This part holds a servo motor's rear bearing, encoder and two cable receptacles. From its joint with the housing (52 mm bore, M2.5 threads at (±26.6, ±14.8), 2.5 mm dowel at (14.2, -26.3)), the 22 x 7 mm bearing starts 7.5 mm forward and must slide, with a 1.6 mm, 47 N wave spring behind it. Backward from the joint, two encoder feet with M2.5 screws sit at 13 mm, 21.2 mm either side of the axis, round a 35 mm encoder; a cover with a 48.4 mm lip, 1.5 mm long, closes the rear at 29.2 mm with M2.5 screws at (±14.3, ±26). The receptacles are 25.6 mm square with a 19.8 mm spigot and four M2 screws on a 20.3 mm square; they stand 29.6 mm above the axis, 14.7 mm back and 27.4 mm apart. Phase leads come from the winding 19.3 mm off the axis, at 34, 49 and 64 degrees from +x toward the top, and the thermistor pair 20 mm off it at 150 degrees; the winding's potting ends 5.5 mm forward of the joint, or 8.5 mm inside a 29 mm circle. Earth starts here. It takes 30 N at IP54; make 20,000 a year.

One A380 die casting combines bearing seat, encoder room and connector pad, which saves joints that would need sealing. The 51.98 mm spigot and the bearing seat are turned in one chucking. A groove of 49.6 mm on the spigot takes a 1.5 mm O-ring, squeezed to 1.2 mm.

The bearing seat is 8.6 mm deep, the bearing plus its spring, and ends on a floor with a 17 mm bore. Two slots in the web let the phase and thermistor leads through, and a raised post takes the earth screw.

The encoder's posts run into the outer wall as drafted ribs, which stiffens them against the encoder's turning.

The pad is 53 mm wide and overhangs the body. It is 4.6 mm thick, so the outer M2 threads run right through it. A plinth below walls in the two 14 mm wire passages. Pockets in the sides let the housing screws in, and a straight driver reaches them from behind, just outside the round body. The pockets' front and rear walls are up to 5 mm deep; square to the axis, they would drag on the slides that form them. Both have 1 degree of draft and open outward, the front walls by 0.09 mm and the rear walls, which are only 3 mm deep, by 0.05 mm. The screw heads, 4.7 mm across, bear on the front walls, so they sit on a slope of 0.08 mm and bed into the aluminium.

The part in CadQuery (millimetres):

```python
"""End bell, on the motor's axis from its joint with the housing: z forward, y up, x to the right seen from the front.

REAR_BEARING_AT and PORT_AT count from the motor's mounting face, which lies HOUSING_L forward of the joint.
"""

import math
import cadquery as cq

FRAME = 58
LENGTH = 152.4
RIB = 34  # width of the top and bottom flats, and of the side flats at the joint
RIB_DRAFT = 2
RIB_EDGE = 1.5
CAST_STOCK = 0.5  # left on cast faces that are machined
CAST_FILLET = 1
LEAD_IN = 0.5
PITCH = {2: 0.4, 2.5: 0.45, 3: 0.5}  # ISO metric coarse
DRILL_POINT = 140
HOUSING_L = 121
ROOM_DRAFT = 1.5
DOWEL_D = 2.5
DOWEL_PLAY = 0.2
BELL_PIN = (14.2, -26.3)
BELL_PIN_IN = 3.5
REAR_D = 22
REAR_W = 7
REAR_BEARING_AT = -113.5
WAVE_H = 1.6
STATOR_D = 52
SPLICE_R = 19.3
SPLICE_PITCH = 15
COVER_T = 2.2
BELL_L = LENGTH - HOUSING_L - COVER_T
BELL_D, BELL_EAR, BELL_EAR_EDGE = 58.4, 22.6, 0.8
LUG_T = 2.4
POCKET_L, POCKET_WALL, POCKET_ROOT = 12.5, 23.8, 2
POCKET_DRAFT = 1  # the front and rear walls open outward, for the side slides
BELL_SCREW_X, BELL_SCREW_Y = 26.6, 14.8  # their axes pass 1.2 outside the round body, for a straight driver
SCREW_D = 2.5
SCREW_HOLE = 2.9
SPIGOT_L, SPIGOT_BORE, SPIGOT_PLAY = 5, 46.6, 0.02  # g6 in the stator bore's H6
BODY_GROOVE_D = 49.6
BODY_GROOVE_W = 2
BODY_GROOVE_FROM = 1.3
REAR_BOSS_D, FLOOR_T, FLOOR_BORE = 27, 3.5, 17
BELL_ROOM_D, BELL_ROOF, ROOF_BACK = 48.8, 21.5, 2
POST_R, POST_D, POST_H, POST_TAP, POST_DRILL = 21.2, 4.4, 9.5, 5.6, 7  # posts for the tether's feet
EARTH_D, EARTH_R, EARTH_TURN, EARTH_POST_D, EARTH_POST_H = 3, 20.6, -62, 6.5, 1.5
POWER_WINDOW, POWER_WINDOW_L, SENSOR_WINDOW, SENSOR_WINDOW_L, SENSOR_WINDOW_R, WINDOW_W = 49, 14.5, 150, 9.5, 20.2, 4.4
COVER_SEAL_BORE, COVER_SEAL_CORD, COVER_GROOVE_W, COVER_GROOVE_DEEP = 51, 1, 1.5, 0.75
COVER_SCREW_X = 14.3
COVER_SCREW_Y = 26
COVER_TAP, COVER_DRILL = 4.6, 5.6
PAD_TOP, PAD_T, PAD_EDGE = 29.6, 4.6, 2.2
PLINTH_W, PLINTH_L, PLINTH_CORNER = 45, 23, 3.5
PORT_AT, PORT_SPAN = -135.7, 27.4
PORT_D, PORT_SEAT_D, PORT_SEAT_DEEP = 14, 20, 1.5  # 20 H11 takes the spigot of an M23 receptacle
PAD_SCREW_D = 2
PAD_TAP = 4.4
PAD_DRILL = 5.6
PORT_Z = PORT_AT + HOUSING_L
BASE_W = 25.6
BASE_CORNER = 3
BASE_HOLES = 20.3
PAD_W = PORT_SPAN + BASE_W


def slope(degrees):
    return math.tan(math.radians(degrees))


def polar(radius, degrees):
    return radius * math.cos(math.radians(degrees)), radius * math.sin(math.radians(degrees))


def four(x, y):
    return [(x, y), (-x, y), (-x, -y), (x, -y)]


def turned(*corners):
    """Revolves an outline of (diameter, z) corners about z."""
    return cq.Workplane("XZ").polyline([(d / 2, z) for d, z in corners]).close().revolve(360, (0, 0, 0), (0, 1, 0))


def tapped(d, thread, depth):
    """A blind tapped hole from z = 0 down: the thread, the rest of the tap drill, and its point."""
    core = d - PITCH[d]
    return turned((0, 0), (d, 0), (d, -thread), (core, -thread), (core, -depth), (0, -depth - core / 2 / slope(DRILL_POINT / 2)))


def drilled(d, depth):
    """A blind hole from z = 0 down, with the drill's point."""
    return turned((0, 0), (d, 0), (d, -depth), (0, -depth - d / 2 / slope(DRILL_POINT / 2)))


BELL_SCREWS = four(BELL_SCREW_X, BELL_SCREW_Y)
COVER_SCREWS = four(COVER_SCREW_X, COVER_SCREW_Y)
TETHER_POSTS = [(POST_R, 0), (-POST_R, 0)]
EARTH_POST = polar(EARTH_R, EARTH_TURN)
PORTS = [-PORT_SPAN / 2, PORT_SPAN / 2]  # feedback, power
PAD_SCREWS = [(port + x, PORT_Z + z) for port in PORTS for x, z in four(BASE_HOLES / 2, BASE_HOLES / 2)]


def rib_bar(width, edge, length):
    """Two opposite flats of the body, along y, with drafted flanks and rounded edges."""
    half, foot = FRAME / 2, width / 2 + FRAME / 2 * slope(RIB_DRAFT)
    return (
        cq.Workplane("XY")
        .polyline([(foot, 0), (width / 2, half), (-width / 2, half), (-foot, 0), (-width / 2, -half), (width / 2, -half)])
        .close()
        .extrude(-length)
        .edges("|Z")
        .edges(">Y or <Y")
        .fillet(edge)
    )


def bell_body(ear, ear_edge, length):
    """The round end bell between its four flats, from z = 0 down; ear is the width of the two side flats."""
    return (
        cq.Workplane("XY")
        .circle(BELL_D / 2)
        .extrude(-length)
        .intersect(cq.Workplane("XY").rect(FRAME, FRAME).extrude(-length))
        .union(rib_bar(RIB, RIB_EDGE, length))
        .union(rib_bar(ear, ear_edge, length).rotate((0, 0, 0), (0, 0, 1), 90))
    )


def tether_post():
    """A drafted rib on the floor that runs into the wall, with a rounded root."""
    width = POST_D + 2 * POST_H * slope(ROOM_DRAFT)
    return (
        cq.Workplane("XY", origin=(0, 0, -FLOOR_T))
        .moveTo(POST_R + POST_D, 0)
        .slot2D(2 * POST_D + width, width)
        .extrude(-POST_H, taper=ROOM_DRAFT)
        .union(cq.Workplane("XY").circle(FRAME).extrude(-FLOOR_T))
        .edges()
        .filter(lambda e: abs(e.Center().z + FLOOR_T) < 0.01 and e.BoundingBox().xlen < FRAME)
        .fillet(CAST_FILLET - 0.2)
    )


def bell_room():
    """The cored encoder room, with a flat roof under the pad and posts on its floor."""
    rear = -BELL_L - CAST_STOCK
    roof = (
        cq.Workplane("YZ")
        .polyline([(BELL_ROOF, -BELL_L + ROOF_BACK), (FRAME, -BELL_L + ROOF_BACK), (FRAME, 0),
                   (BELL_ROOF - (BELL_L - ROOF_BACK) * slope(ROOM_DRAFT), 0)])
        .close()
        .extrude(FRAME, both=True)
    )
    earth_post = (
        cq.Workplane("XY", origin=(0, 0, -FLOOR_T))
        .moveTo(EARTH_R + EARTH_POST_D / 2, 0)
        .slot2D(2 * EARTH_POST_D, EARTH_POST_D)
        .extrude(-EARTH_POST_H)
        .rotate((0, 0, 0), (0, 0, 1), EARTH_TURN)
    )
    post = tether_post()
    return (
        cq.Workplane("XY", origin=(0, 0, rear))
        .circle(BELL_ROOM_D / 2)
        .extrude(-FLOOR_T - rear, taper=ROOM_DRAFT)
        .cut(roof)
        .cut(earth_post)
        .faces(">Z")
        .edges()
        .fillet(CAST_FILLET)
        .cut(post)
        .cut(post.rotate((0, 0, 0), (0, 0, 1), 180))
    )


def pad_plane(height):
    """A plane of the connector pad: x across, y toward the rear, z up."""
    return cq.Plane(origin=(0, height, PORT_Z), xDir=(1, 0, 0), normal=(0, 1, 0))


def port_cores():
    """The two cored wire passages from the pad down into the encoder room."""
    return (
        cq.Workplane(pad_plane(PAD_TOP + CAST_STOCK))
        .pushPoints([(x, 0) for x in PORTS])
        .circle(PORT_D / 2)
        .extrude(-PAD_TOP + BELL_EAR / 2 - 1, taper=ROOM_DRAFT)
    )


def screw_pockets():
    """Room for the screws that hold it to the housing."""
    ridge, drop = POCKET_WALL * slope(POCKET_DRAFT) - LUG_T - POCKET_L, 2 * FRAME * slope(POCKET_DRAFT)
    rear_walls = (  # drafted rear walls
        cq.Workplane("XZ")
        .polyline([(0, ridge), (2 * FRAME, ridge - drop), (-2 * FRAME, ridge - drop)])
        .close()
        .extrude(FRAME, both=True)
    )
    return (
        cq.Workplane("XY")
        .polyline([(POCKET_WALL, BELL_EAR / 2 + (FRAME / 2 - POCKET_WALL) * slope(RIB_DRAFT)),
                   (FRAME, BELL_EAR / 2 - FRAME / 2 * slope(RIB_DRAFT)), (FRAME, RIB / 2 + 2), (POCKET_WALL, RIB / 2 + 2)])
        .close()
        .extrude(-LUG_T - POCKET_L - 1)
        .edges("|Z")
        .edges(cq.selectors.NearestToPointSelector((0, 0, 0)))
        .fillet(POCKET_ROOT)
        .cut(rear_walls)
        .edges()
        .filter(lambda e: e.Center().z < -POCKET_L and e.Center().x < FRAME - 1 and e.Center().y < RIB / 2 + 1)
        .fillet(CAST_FILLET)
        .mirror("XZ", union=True)
        .mirror("YZ", union=True)
    )


def screw_lugs():
    """Lugs for those screws; their drafted backs are the pockets' front walls."""
    root = POCKET_WALL - 0.1  # the slope starts just inside the wall
    edge = (FRAME - root) * slope(POCKET_DRAFT) - LUG_T
    backs = (
        cq.Workplane("XZ")
        .polyline([(root, -LUG_T), (FRAME, edge), (FRAME, -FRAME), (-FRAME, -FRAME), (-FRAME, edge), (-root, -LUG_T)])
        .close()
        .extrude(FRAME, both=True)
    )
    return bell_body(RIB, RIB_EDGE, CAST_STOCK + LUG_T + 1).translate((0, 0, CAST_STOCK)).cut(backs)


def bell_casting():
    rear, boss = -BELL_L - CAST_STOCK, REAR_BEARING_AT + HOUSING_L
    seat = boss - REAR_W - WAVE_H
    pad = (
        cq.Workplane(pad_plane(PAD_TOP + CAST_STOCK))
        .rect(PAD_W, BASE_W)
        .extrude(-PAD_T - CAST_STOCK)
        .edges("|Y")
        .fillet(BASE_CORNER)
        .faces("<Y")
        .edges()
        .fillet(PAD_EDGE)
    )
    plinth = (
        cq.Workplane(pad_plane(PAD_TOP - PAD_T))
        .rect(PLINTH_W, PLINTH_L)
        .extrude(BELL_EAR / 2 + 2 - PAD_TOP + PAD_T)
        .edges("|Y")
        .fillet(PLINTH_CORNER)
    )
    # spigot and bearing boss
    nose = (
        turned((0, 0), (STATOR_D + 3 * CAST_STOCK, 0), (STATOR_D + CAST_STOCK, SPIGOT_L + CAST_STOCK), (SPIGOT_BORE, SPIGOT_L + CAST_STOCK),
               (SPIGOT_BORE - CAST_STOCK, CAST_STOCK), (REAR_BOSS_D + CAST_STOCK, CAST_STOCK), (REAR_BOSS_D, boss + CAST_STOCK), (0, boss + CAST_STOCK))
        .edges("%CIRCLE")
        .filter(lambda e: abs(e.Center().z - CAST_STOCK) < 0.01)
        .fillet(CAST_FILLET)
    )
    bore = turned((0, boss + CAST_STOCK), (REAR_D - CAST_STOCK, boss + CAST_STOCK), (REAR_D - 3 * CAST_STOCK, seat + CAST_STOCK),
                  (FLOOR_BORE - 2 * CAST_STOCK, seat + CAST_STOCK), (FLOOR_BORE - 3 * CAST_STOCK, -FLOOR_T), (0, -FLOOR_T))
    casting = (
        bell_body(BELL_EAR, BELL_EAR_EDGE, -rear)
        .cut(screw_pockets())
        .union(screw_lugs())
        .union(pad)
        .union(plinth)
        .union(nose)
        .cut(bore)
    )
    # windows for the phase leads and the thermistor pair
    for radius, turn, length in ((polar(SPLICE_R, SPLICE_PITCH)[0], POWER_WINDOW, POWER_WINDOW_L), (SENSOR_WINDOW_R, SENSOR_WINDOW, SENSOR_WINDOW_L)):
        casting = casting.cut(
            cq.Workplane("XY", origin=(0, 0, CAST_STOCK + CAST_FILLET))
            .moveTo(*polar(radius, turn))
            .slot2D(length, WINDOW_W, turn + 90)
            .extrude(-CAST_STOCK - CAST_FILLET - FLOOR_T, taper=2 * ROOM_DRAFT)
        )
    return casting.cut(bell_room()).cut(port_cores())


boss, spigot = REAR_BEARING_AT + HOUSING_L, STATOR_D - SPIGOT_PLAY
seat, groove_to = boss - REAR_W - WAVE_H, BODY_GROOVE_FROM + BODY_GROOVE_W
bell = bell_casting()
# joint face, spigot and O-ring groove
bell = bell.cut(
    turned((2 * FRAME, 0), (spigot, 0), (spigot, BODY_GROOVE_FROM), (BODY_GROOVE_D, BODY_GROOVE_FROM), (BODY_GROOVE_D, groove_to), (spigot, groove_to),
           (spigot, SPIGOT_L - LEAD_IN), (spigot - 2 * LEAD_IN, SPIGOT_L), (SPIGOT_BORE - 1, SPIGOT_L), (SPIGOT_BORE - 1, boss), (2 * FRAME, boss))
)
# bearing seat, with a floor for the wave spring
bell = bell.cut(
    turned((0, boss + 1), (REAR_BOSS_D + 1, boss + 1), (REAR_BOSS_D + 1, boss), (REAR_D + 2 * LEAD_IN, boss), (REAR_D, boss - LEAD_IN), (REAR_D, seat),
           (FLOOR_BORE, seat), (FLOOR_BORE, -FLOOR_T - 1), (0, -FLOOR_T - 1))
)
bell = bell.cut(cq.Workplane("XY").pushPoints(BELL_SCREWS).circle(SCREW_HOLE / 2).extrude(-LUG_T - 0.5))
bell = bell.cut(drilled(DOWEL_D + DOWEL_PLAY, BELL_PIN_IN).translate((*BELL_PIN, 0)))
for x, y in TETHER_POSTS:
    bell = bell.cut(tapped(SCREW_D, POST_TAP, POST_DRILL).rotate((0, 0, 0), (1, 0, 0), 180).translate((x, y, -FLOOR_T - POST_H)))
bell = bell.cut(cq.Workplane("XY").moveTo(*EARTH_POST).circle(EARTH_D / 2).extrude(FLOOR_T + EARTH_POST_H + 1, both=True))
# rear face with the cover's O-ring groove and screws
bell = bell.cut(cq.Workplane("XY", origin=(0, 0, -BELL_L)).rect(2 * FRAME, 2 * FRAME).extrude(-FRAME))
bell = bell.cut(
    cq.Workplane("XY", origin=(0, 0, -BELL_L))
    .circle((COVER_SEAL_BORE + COVER_SEAL_CORD + COVER_GROOVE_W) / 2)
    .circle((COVER_SEAL_BORE + COVER_SEAL_CORD - COVER_GROOVE_W) / 2)
    .extrude(COVER_GROOVE_DEEP)
)
for x, y in COVER_SCREWS:
    bell = bell.cut(tapped(SCREW_D, COVER_TAP, COVER_DRILL).rotate((0, 0, 0), (1, 0, 0), 180).translate((x, y, -BELL_L)))
# connector pad; the outer screw holes run through its overhang
bell = bell.cut(cq.Workplane(pad_plane(PAD_TOP)).rect(2 * FRAME, 2 * FRAME).extrude(FRAME))
bell = bell.cut(
    cq.Workplane(pad_plane(PAD_TOP)).pushPoints([(x, 0) for x in PORTS]).circle(PORT_SEAT_D / 2).extrude(-PORT_SEAT_DEEP)
)
for x, z in PAD_SCREWS:
    hole = tapped(PAD_SCREW_D, PAD_T if abs(x) > RIB / 2 else PAD_TAP, PAD_DRILL)
    bell = bell.cut(hole.rotate((0, 0, 0), (1, 0, 0), -90).translate((x, PAD_TOP, z)))

result = bell
```
